This plate is the floor of a small camera drone's body. Everything else stands on it. We need 300 a year.

Take the body's centre as datum, x toward the tail. M3 screws come up from below at (-74.5, ±10), (±32, ±11) and (74.5, ±7). Two metal arms lie across the plate at x = ±32. Circuit boards need M3 holes on a 30.5 mm square about the centre, and M2 holes on a 20 mm square about x = 53. The board in the middle needs air from below. The radio receiver is tied down behind the camera, and its tie needs an opening there. Two upright camera plates drop 2 mm thick, 4.8 mm wide tabs in at (-65.5, ±11.6).

Each motor's 4 N thrust arrives at a middle screw. A 50 N knock on an arm's end can pull one of those screws with about 250 N. Every gram counts, the arms carry their own bending, and the drone flies outdoors. We have no carbon laminate.

The arms carry their own bending, so low weight decides: 2 mm phenolic laminate, about half as dense as aluminium, drilled and routed.

The outline is 156 mm long and follows the holes. It is 37 mm wide at the shoulders, which leaves 1.65 mm outside the 30.5 mm pattern's holes. Beside the rear M2 holes the edge bulges to 13 mm from the centre line. That leaves about 1.8 mm of material; the straight taper would leave about 0.5 mm. A similar bulge backs the camera slots.

The slots are 6.2 x 2.1 mm with round ends, which a cutter makes directly and in which the tabs' corners wedge. A 24 x 16 mm window lets air to the middle board, and two tail windows do so for the stack.

At 250 N a 5.7 mm screw head presses on the laminate with about 14 MPa. How the plate bends in such a knock has to be tested.

CAD program (FreeCAD, mm):

```python
"""Bottom plate."""

import math

import FreeCAD as App
import Part
from FreeCAD import Vector

M3_CLEAR = 3.2
M2_CLEAR = 2.2
PLATE_T = 2
CUT_R = 0.9  # smallest inside corner of a routed piece
END_X = 74.5
NOSE_POST = (-END_X, 10)
MID_POST = (32, 11)
TAIL_POST = (END_X, 7)
STACK_SMALL = 20  # 20 x 20 stack pattern, M2
STACK_SMALL_X = 53
STACK_LARGE = 30.5  # 30.5 x 30.5 board pattern, M3
CAMERA_BAY = 21.2  # for the digital video unit's own camera, 21.1 wide, with two M2 screws a side
TAB_X = -65.5
SLOT_L = 6.2
SLOT_W = 2.1
SLOT_Y = (CAMERA_BAY + PLATE_T) / 2
EAR = 3.5
PLATE_END = END_X + EAR
NOSE_Y = NOSE_POST[1] + EAR
BULGE_Y = 14.7
SHOULDER_Y = 18.5
WAIST_Y = 15.8  # shared with the top plate, where the battery strap runs
NOSE_SIDE = [(-PLATE_END, NOSE_Y, 3), (TAB_X - 5, NOSE_Y, 2), (TAB_X - 3, BULGE_Y, 3), (TAB_X + 3, BULGE_Y, 3), (TAB_X + 5, NOSE_Y, 2), (-36, NOSE_Y, 45)]
SHOULDER = [(8, WAIST_Y, 2), (10.8, SHOULDER_Y, 3), (24, SHOULDER_Y, 3)]
TAIL_SIDE = [(33.5, 14.5, 30), (PLATE_END, 10.2, 3.2)]
STACK_BULGE = [(58, 12.1, 3), (60.5, 13, 3), (63.5, 13, 3), (66.5, 11.3, 3)]  # in the bottom plate, round the stack's rear holes
BOTTOM_NOSE = [(-76.5, 6, 1), (-PLATE_END, 7.5, 1.5)]
BOTTOM_TAIL = [(PLATE_END, 5.5, 1.8), (75.5, 2.5, 4)]
TAIL_WINDOW = [(36.3, 2.3, CUT_R), (49.5, 2.3, 8), (59.4, 3.8, CUT_R), (59.4, 5.9, CUT_R), (40.2, 7.2, 1.2)]
BELLY_WINDOW = (24, 16, 4)  # length, width, radius; air for the speed controller
FORE_WINDOW = [(-56, 6, 2.5), (-39, 6, 2.5)]  # behind the camera, for the receiver's tie


def flipped(points, sx=1, sy=-1):
    return [(sx * x, sy * y, *rest) for x, y, *rest in points]


def whole(half):
    """A right half and its mirror image, as one run of corners."""
    return half + flipped(half)[::-1]


def pair(point):
    return whole([point])


def four(point):
    return pair(point) + flipped(pair(point), sx=-1, sy=1)


def prism(edges):
    """A plate-thick solid on a closed run of edges."""
    return Part.Face(Part.Wire(edges)).extrude(Vector(0, 0, PLATE_T))


def rounded(corners):
    """A plate-thick solid through corners (x, y, radius)."""
    points = [Vector(x, y, 0) for x, y, radius in corners]
    arcs = []
    for i, (x, y, radius) in enumerate(corners):
        point = points[i]
        back = (points[i - 1] - point).normalize()
        ahead = (points[(i + 1) % len(points)] - point).normalize()
        inward = (back + ahead).normalize()
        half_angle = back.getAngle(ahead) / 2
        setback = radius / math.tan(half_angle)
        middle = point + inward * (radius / math.sin(half_angle) - radius)
        arcs.append((point + back * setback, middle, point + ahead * setback))
    edges = []
    for i, arc in enumerate(arcs):
        edges.append(Part.LineSegment(arcs[i - 1][2], arc[0]).toShape())
        edges.append(Part.Arc(*arc).toShape())
    return prism(edges)


def slot(x, y):
    """A round-ended slot along x, centred on (x, y)."""
    r = SLOT_W / 2
    end = SLOT_L / 2
    a = Vector(x - end + r, y - r, 0)
    b = Vector(x + end - r, y - r, 0)
    c = Vector(x + end - r, y + r, 0)
    d = Vector(x - end + r, y + r, 0)
    return prism([
        Part.LineSegment(a, b).toShape(),
        Part.Arc(b, Vector(x + end, y, 0), c).toShape(),
        Part.LineSegment(c, d).toShape(),
        Part.Arc(d, Vector(x - end, y, 0), a).toShape(),
    ])


def holes(points, diameter):
    return [Part.makeCylinder(diameter / 2, PLATE_T + 2, Vector(x, y, -1)) for x, y in points]


END_POSTS = pair(NOSE_POST) + pair(TAIL_POST)
MID_POSTS = four(MID_POST)
FLANK = NOSE_SIDE + flipped(SHOULDER, sx=-1, sy=1)[::-1] + SHOULDER + TAIL_SIDE

plate = rounded(whole(BOTTOM_NOSE + FLANK[:-1] + STACK_BULGE + FLANK[-1:] + BOTTOM_TAIL))

cuts = [rounded(TAIL_WINDOW), rounded(flipped(TAIL_WINDOW))]  # air for the stack
length, width, radius = BELLY_WINDOW
cuts.append(rounded(whole([(-length / 2, width / 2, radius), (length / 2, width / 2, radius)])))
cuts.append(rounded(whole(FORE_WINDOW)))
cuts += [slot(x, y) for x, y in pair((TAB_X, SLOT_Y))]

cuts += holes(END_POSTS + MID_POSTS, M3_CLEAR)
cuts += holes(four((STACK_LARGE / 2, STACK_LARGE / 2)), M3_CLEAR)
cuts += holes([(STACK_SMALL_X + x, y) for x, y in four((STACK_SMALL / 2, STACK_SMALL / 2))], M2_CLEAR)

result = plate.cut(cuts)
Part.show(result)
```
